A swinging link is steered by two plastic blocks that slide in fixed slots, one on each side of it. One axle joins the link and both blocks.

The bushes sit in a sleeve welded through the link, whose middle lies 4 mm to one side of the link's own. From the sleeve's middle, outward on each side:
- a steel-backed bush for a 20 mm shaft, 16.5 mm long, whose flange ends at 22 mm;
- 0.3 mm of play;
- a block 12 mm thick with a bore of 20.1 mm, loose on the axle, which must not slip off;
- the slotted plate that bears on the block, centred at 28.8 mm.

The link turns on the axle through some 30° each time a hoist runs. In a dead stop one block presses with an estimated 3.9 kN. Damp, dusty air, no grease. Make 300 a year.

The bushes run dry, so the axle needs a hard enough, smooth surface and close size. I take drawn C45 tube, groove and chamfer it on the lathe, grind it to 20 e7 and give it black-passivated zinc against rust.

The block's 3.9 kN acts 15 mm from the middle of the bush, which makes 58 N m. In a 20 mm tube with a 12 mm bore that is 85 MPa, against a yield of about 430. The bore takes away 36% of the weight and only 13% of the bending strength.

The axle is 80 mm long. A circlip groove starts 34.6 mm from the middle on each side, 0.3 mm beyond the block, and 4 mm of axle remains outside it. The grooves lie beyond the loaded length, so they don't weaken it. Chamfers of 1 mm lead the axle into the bushes.

The model, in build123d:

```python
"""Track axle."""

from build123d import *

BASE = (Align.CENTER, Align.CENTER, Align.MIN)
X, Y, Z = (1, 0, 0), (0, 1, 0), (0, 0, 1)
SIDES = (-1, 1)


def at(point, z=Z, x=None):
    """A place whose z axis points along z and whose x axis points along x."""
    return Location(Plane(point, x or (Y if abs(z[0]) > 0.9 else X), z))


LEAD_IN = 1


def holes(points, d):
    """Through holes along z."""
    with Locations(*points):
        Cylinder(d / 2, 2000, mode=Mode.SUBTRACT)


def outline(corners, radius=0):
    """A polygon for the sketch in hand, with its corners rounded."""
    with BuildSketch(mode=Mode.PRIVATE) as shape:
        Polygon(*corners, align=None)
        if radius:
            fillet(shape.vertices(), radius)
    face = shape.face()
    return face if face.normal_at().Z > 0 else -face


def spun(profile):
    """The face of a turned piece from its (radius, z) corners."""
    return Plane.XZ * outline(profile)


CIRCLIPS = {16: (1, 15.2), 20: (1.2, 19), 25: (1.2, 23.9)}  # DIN 471 by shaft: thickness, groove
CIRCLIP_PLAY = 0.1  # its groove is so much wider


def cut_circlip_grooves(shaft, places):
    t, groove = CIRCLIPS[shaft]
    with Locations(*places):
        add(make_ring(groove, 2 * shaft, t + CIRCLIP_PLAY), mode=Mode.SUBTRACT)


def make_ring(bore, outside, height):
    """A washer or a spacer."""
    with BuildPart() as ring:
        Cylinder(outside / 2, height, align=BASE)
        holes([(0, 0)], bore)
    return ring.part


def rod(d, low, high, lead=LEAD_IN):
    """Corners of a plain shaft with both lead-ins."""
    return [(0, low), (d / 2 - lead, low), (d / 2, low + lead), (d / 2, high - lead), (d / 2 - lead, high), (0, high)]


LINK = (25, 40, 3)
LINK_X = 75
LINK_SLEEVE = (30, 41)
SLEEVE_PROUD = 4
AXLE_D, AXLE_BORE, AXLE_PLAY, LINK_PLAY = 20, 12, 0.05, 0.3  # a ground tube, e7 before plating
LINK_BUSH = (AXLE_D, 23, 16.5, 30, 1.5)
SLEEVE_IN = LINK_X - LINK[0] / 2 - SLEEVE_PROUD
AXLE_TIP = SLEEVE_IN + LINK_SLEEVE[1] + 7
BLOCK = (36, 32, 12)
TRACK_HALF = LINK_SLEEVE[1] / 2 + LINK_BUSH[4] + LINK_PLAY
TRACK_CLIPS, TRACK_TIP = [at((0, 0, s * (TRACK_HALF + BLOCK[2] + LINK_PLAY)), (0, 0, s)) for s in SIDES], 40
AXLE_PROFILE, TRACK_PROFILE = (rod(AXLE_D - AXLE_PLAY, -tip, tip) for tip in (AXLE_TIP, TRACK_TIP))
profile = TRACK_PROFILE
clips = TRACK_CLIPS

with BuildPart() as axle:
    revolve(spun(profile))
    holes([(0, 0)], AXLE_BORE)
    cut_circlip_grooves(AXLE_D, clips)

result = axle.part
```
